A serving robot shares its weight between a drive wheel and a castor through an arm that turns on a pivot between them. 4,000 a year, the same for both sides. Datum: the motor shaft's axis and the arm's middle plane; y to the rear, z up.

- Motor shaft: 17 mm, with flats 13 mm apart above and below. The flats run from 17 mm inboard to a shoulder 23 mm outboard. A clamp holds it from below with M6 screws at (±12 across, y ±15).
- Pivot: 10 mm pin at y 85, z 39.5, in a block 30 wide over its bushes and 40 long, standing on the chassis.
- Damper: 10 mm pin at y 38, z 25.5, eye 30 wide. It leans forward over the arm's front end to its upper eye at y −38, z 90.5, and is up to 28 across.
- Castor: M10 × 20 stem from below at y 192, seat at z 1.5. Its wheels trail by 18.
- The chassis plate fills y 55 to 140, z 1.5 to 6.5. The arm swings 8 degrees each way.
- Wheel load 230 N, with up to 121 N of drive at the floor, 82.5 below the shaft and 51.5 outboard of the arm's middle plane.

The chassis lies right between wheel and castor, so the arm arches over it, with its underside 19 mm above the plate.

Pivot block and damper both need a pin held on two sides. They stand in one window 30.5 mm wide, which leaves a cheek of 7.75 mm on each side of a 46 mm bar. At the pivot the cheeks are 28.5 mm high. Wheel and drive give 230 × 85 + 121 × 122 = 34 N m there; on some 2,000 mm³, less the bore, that is 17 MPa. The tyre runs 51.5 mm outboard, so its load also twists the arm, by 230 × 51.5 = 12 N m. The cheeks, 38.25 mm apart from middle to middle, take that as 310 N up on one and down on the other. Over the 63 mm from the window's front end to the pivot this bends each by at most 19.5 N m, which on its 1,000 mm³ adds up to 19.5 MPa. The bar is 6061-T6, which yields at 240 MPa; 37 MPa in all leaves room for sills.

The wheel's direction depends on the shaft lying parallel to the pivot. Bores and slot must be machined for that in any case, so at 4,000 a year I mill the whole arm from 60 × 46 mm bar and save a casting die. The bores are reamed while the bar is solid. The slot, 12.5 mm deep, leaves the shaft's lower flat 0.5 mm proud for the clamp. Both ends are 25 mm thick, enough for the castor's stem.

CAD program (FreeCAD, mm):

```python
"""Swing arm. A rocker that arches over the chassis, with the drive wheel at its front end and the rear castor at the other, so that the wheel takes three fifths of what the pivot bears.
The pivot lies high, so that braking presses the wheel down. Pivot block and damper stand in its window.
The slot in its underside takes the motor's shaft by its flats, parallel to the pivot, and the shaft's shoulder stops on its flank.
The origin lies on the floor, 82.5 below the shaft's axis, in the arm's middle plane."""

import math

import FreeCAD as App
import Part
from FreeCAD import Vector

CHASSIS_Z = 84
WHEEL_D = 165
SHAFT_D = 17
SHAFT_FLATS = 13
ARM, ARM_X, ARM_BAR, ARM_ENDS = (46, 25), 131, 60, (-23, 209)  # width, and thickness at its ends; height of its bar; its ends, from the motor's shaft
ARM_ARCH, ARM_ARCH_Z, ARM_BACK, ARM_R = (23, 60, 143, 167), 108, (22, 42, 152, 179), 12  # where its underside rises and falls, and how high; where its top does
ARM_WINDOW, WINDOW_ENDS, WINDOW_R, LEAD_CHAMFER = 30.5, (22, 116), 11, 0.5
PIVOT_Y = 85
PIVOT_Z = 122
DAMPER_FOOT = (38, 108)
PIN_D = 10
CLAMP_GAP = 0.5
CLAMP_SCREWS = (12, 15)
CASTOR_AT = ((155, -205), (ARM_X, 192))
X = Vector(1, 0, 0)


def pairs(points):
    """Each point on the right, and its twin on the left."""
    return [(s * p[0], *p[1:]) for p in points for s in (1, -1)]


def fours(x, y):
    return pairs([(x, -y), (x, y)])


def rounded(points, radii):
    """A flat outline through the points, with the radius given for each corner."""
    corners = []
    for i, (point, radius) in enumerate(zip(points, radii)):
        if radius > 0:
            back = (points[i - 1] - point).normalize()
            ahead = (points[(i + 1) % len(points)] - point).normalize()
            half = back.getAngle(ahead) / 2
            reach = radius / math.tan(half)
            middle = point + (back + ahead).normalize() * (radius / math.sin(half) - radius)
            corners.append((point + back * reach, middle, point + ahead * reach))
        else:
            corners.append((point,))
    edges = []
    for i, corner in enumerate(corners):
        if len(corner) == 3:
            edges.append(Part.Arc(*corner).toShape())
        edges.append(Part.LineSegment(corner[-1], corners[(i + 1) % len(corners)][0]).toShape())
    return Part.Face(Part.Wire(edges))


AXLE_Z = WHEEL_D / 2
ARM_LOW = AXLE_Z + CLAMP_GAP - SHAFT_FLATS / 2


def pin_bore(d, y, z, width):
    """A reamed bore along x, with a lead-in at each end."""
    r, half = d / 2, width / 2
    points = [(0, half), (r + LEAD_CHAMFER, half), (r, half - LEAD_CHAMFER), (r, LEAD_CHAMFER - half), (r + LEAD_CHAMFER, -half), (0, -half)]
    outline = [Vector(x, y + radius, z) for radius, x in points]
    return Part.Face(Part.makePolygon(outline + outline[:1])).revolve(Vector(0, y, z), X, 360)


SHAFT_SLOT = (SHAFT_D + 0.05, SHAFT_FLATS - CLAMP_GAP)
ARM_TOP = ARM_LOW + ARM_BAR
ARM_UNDERSIDE = tuple(zip((ARM_ENDS[0], *ARM_ARCH, ARM_ENDS[1]), (ARM_LOW, ARM_LOW, ARM_ARCH_Z, ARM_ARCH_Z, CHASSIS_Z, CHASSIS_Z)))
ARM_TOPSIDE = tuple(zip((ARM_ENDS[0], *ARM_BACK, ARM_ENDS[1]), (ARM_LOW + ARM[1], ARM_LOW + ARM[1], ARM_TOP, ARM_TOP, CHASSIS_Z + ARM[1], CHASSIS_Z + ARM[1])))

width, (front, rear) = ARM[0], WINDOW_ENDS
side = [Vector(-width / 2, y, z) for y, z in ARM_UNDERSIDE + ARM_TOPSIDE[::-1]]
arm = rounded(side, (0, 0, ARM_R, ARM_R, 0, 0, 0, ARM_R, 0, 0, ARM_R, 0)).extrude(X * width)

window = [Vector(x, y, ARM_LOW) for x, y in (
    (-ARM_WINDOW / 2, front), (ARM_WINDOW / 2, front), (ARM_WINDOW / 2, rear), (-ARM_WINDOW / 2, rear))]
arm = arm.cut(rounded(window, (WINDOW_R,) * 4).extrude(Vector(0, 0, ARM_BAR)))

arm = arm.cut(Part.makeBox(width, *SHAFT_SLOT, Vector(-width / 2, -SHAFT_SLOT[0] / 2, ARM_LOW)))
mouth = [e for e in arm.Edges
         if abs(e.CenterOfMass.z - ARM_LOW) < 1e-3 and abs(abs(e.CenterOfMass.y) - SHAFT_SLOT[0] / 2) < 1e-3]
arm = arm.makeChamfer(LEAD_CHAMFER, mouth)

for y, z in ((PIVOT_Y, PIVOT_Z), DAMPER_FOOT):
    arm = arm.cut(pin_bore(PIN_D, y, z, width))
for x, y in fours(*CLAMP_SCREWS):
    arm = arm.cut(Part.makeCylinder(3, ARM_BAR, Vector(x, y, ARM_LOW)))
arm = arm.cut(Part.makeCylinder(5, ARM_BAR, Vector(0, CASTOR_AT[1][1], ARM_LOW)))  # M10, for the castor's stem

result = arm
Part.show(result)
```
